Design the front of the lower jaw for an animatronic ichthyosaur; one is needed. It is held between two flat cheeks, each 3 mm thick, which a bush at the jaw's pivot keeps 6.35 mm apart. Three M4 screws pass through all of them. From the rear screw, the others lie 13 and 26 mm ahead and 4 and 8 mm lower, and the pivot is 39.5 mm behind and 37.5 mm above. The cheeks end about 41 mm ahead of the rear screw, and the jaw should reach some 85 mm ahead, to close under the upper snout. The jaw drive can press with 0.9 N m about the pivot, which is 6.5 N at the tip. Expect bumps against tables and hands.

Since the cheeks must stay 6.35 mm apart, I cut the snout from sheet of that thickness, and it is their front spacer as well. Polycarbonate takes the bumps without cracking. Routing gives the outline in one pass, and the three 4.3 mm holes go straight through.

The piece tapers from about 18 mm high at the back to 4 mm at the tip, which follows the bending load. At the cheeks' end it is about 12 mm high, and 6.5 N acts 45 mm further out: 293 / (6.35 × 12² / 6) = 1.9 MPa. The shape is therefore free to follow the animal's slender jaw. It runs about 8 mm back past the rear screw, so that all three screws clamp full material. The tip's corners are rounded at 1.5 and 2 mm.

The model, in build123d:

```python
"""Lower snout, drawn with the jaw 27 degrees open. X runs ahead and Y up; the rear screw is at (160.5, 25)."""

from build123d import *

CLEAR = {2: 2.2, 2.5: 2.7, 3: 3.2, 4: 4.3}
SNOUT_T = 6.35
LOWER_SCREWS = [(160.5 + 13 * k, 25 - 4 * k) for k in range(3)]
LOWER_SNOUT = [(151, 17, 2), (198, 7.5, 150), (222, 1.5, 40), (246, 1.5, 1.5), (246, 5.5, 2), (201, 19, 200), (154, 35, 2)]


def outline(corners):
    """A sketch from corners (x, y) or (x, y, radius)."""
    with BuildSketch() as sketch:
        Polygon(*[corner[:2] for corner in corners], align=None)
        for x, y, radius in (corner for corner in corners if len(corner) > 2):
            fillet(sketch.vertices().sort_by_distance((x, y, 0))[0], radius)
    return sketch.sketch


def through(d, points):
    """Holes square through a plate."""
    with Locations(*points):
        Cylinder(d / 2, 100, mode=Mode.SUBTRACT)


with BuildPart() as snout:
    extrude(outline(LOWER_SNOUT), SNOUT_T)
    through(CLEAR[4], LOWER_SCREWS)

result = snout.part
```
